- Front frame of a vacuum chamber, 500 x 500 mm inside, on which the door seals. Datum: chamber axis and sealing face.
- Behind it: chamber walls 25 mm thick, joined vacuum tight. Shelves slide out through the mouth.
- Door: 630 mm square, meets the face metal to metal. Its 7 mm seal cord runs on a 536 mm square, corners R35; outside that an earthing gasket, 4 mm wide, on a 564 mm square.
- Right edge, 315 mm from the axis: two hinge brackets, 164 mm above and below, each with three M8 screws at 35 mm pitch. Left edge, also at 315: a latch keeper, two M6 screws 20 mm apart. All screws are 14 mm behind the face.
- Room: passes between brackets 640 mm apart.
- Loads: 29 kN from the atmosphere on the door; each hinge 270 N sideways, 140 N down.
- Oxygen or argon plasma, 10 Pa, up to 60 °C.
- 60 a year.

Everything depends on a flat sealing face, and welding the walls on would warp it. The flange is therefore milled from 5083 plate, a weldable aluminium, with stock left on that face. After welding the face is finished in the same set-up as the hinge and keeper threads, so the hinges sit true to it.

It is 25 mm thick, like the walls. The mouth is 500 mm square with R8 corners and leaves 14.5 mm of flat land inside the cord along each side. A 3 mm bevel round its rear edge takes the weld from inside, so no open gap faces the vacuum.

The width of 630 mm brings the side edges out to the hinges and keeper. The height needs only to cover the gasket, 568 mm over its outer edges, so 580 mm is enough and saves 2 kg against a full square. The M8 threads are 20 mm deep, for grip in aluminium, and their holes end 42 mm short of the mouth, so they can't leak.

The model, in FreeCAD:

```python
"""Chamber flange."""

import math
import FreeCAD as App
import Part
from FreeCAD import Vector

ROOM = 500
WALL = 25
FLANGE_H, FLANGE_R = 580, 20
WELD_BEVEL = 3
DOOR = 630
HINGE_Z = 164
EDGE_SCREW_Y, BRACKET_SCREW_ZS = 14, (-35, 0, 35)  # in the flange's edge
KEEPER_SCREW_ZS = (-10, 10)
THREAD_PITCH = {3: 0.5, 4: 0.7, 5: 0.8, 6: 1, 8: 1.25, 10: 1.5, 12: 1.75}
TAP_DEEP = {4: 11, 5: 15, 6: 15, 8: 15, 10: 15}  # blind threads in the chamber's plates and door
HINGE_TAP_DEEP = 20


def oblong(w, h, r):
    block = Part.makeBox(w, WALL, h, Vector(-w / 2, 0, -h / 2))
    corners = [e for e in block.Edges if abs(e.CenterOfMass.y - WALL / 2) < 0.001]
    return block.makeFillet(r, corners)


def bore(d, start, end, places):
    direction = Vector(math.copysign(1, end - start), 0, 0)
    return [Part.makeCylinder(d / 2, abs(end - start), Vector(start, y, z), direction) for y, z in places]


def core_hole(d):
    return round(d - THREAD_PITCH[d] + 0.01, 1)


def tap(d, start, end, places):
    """Blind threads; the core holes go two pitches deeper."""
    core_end = end + math.copysign(2 * THREAD_PITCH[d], end - start)
    return bore(d, start, end, places) + bore(core_hole(d), start, core_end, places)


HINGE_TAPS = [(EDGE_SCREW_Y, s * HINGE_Z + z) for s in (-1, 1) for z in BRACKET_SCREW_ZS]
KEEPER_TAPS = [(EDGE_SCREW_Y, z) for z in KEEPER_SCREW_ZS]

flange = oblong(DOOR, FLANGE_H, FLANGE_R).cut(oblong(ROOM, ROOM, 8))

# for the inside seam
seam = [
    e for e in flange.Edges
    if abs(e.CenterOfMass.y - WALL) < 0.001
    and max(abs(e.CenterOfMass.x), abs(e.CenterOfMass.z)) < ROOM / 2 + 1
]
flange = flange.makeChamfer(WELD_BEVEL, seam)

holes = tap(8, DOOR / 2, DOOR / 2 - HINGE_TAP_DEEP, HINGE_TAPS)
holes += tap(6, -DOOR / 2, TAP_DEEP[6] - DOOR / 2, KEEPER_TAPS)
for hole in holes:
    flange = flange.cut(hole)

result = flange
Part.show(result)
```
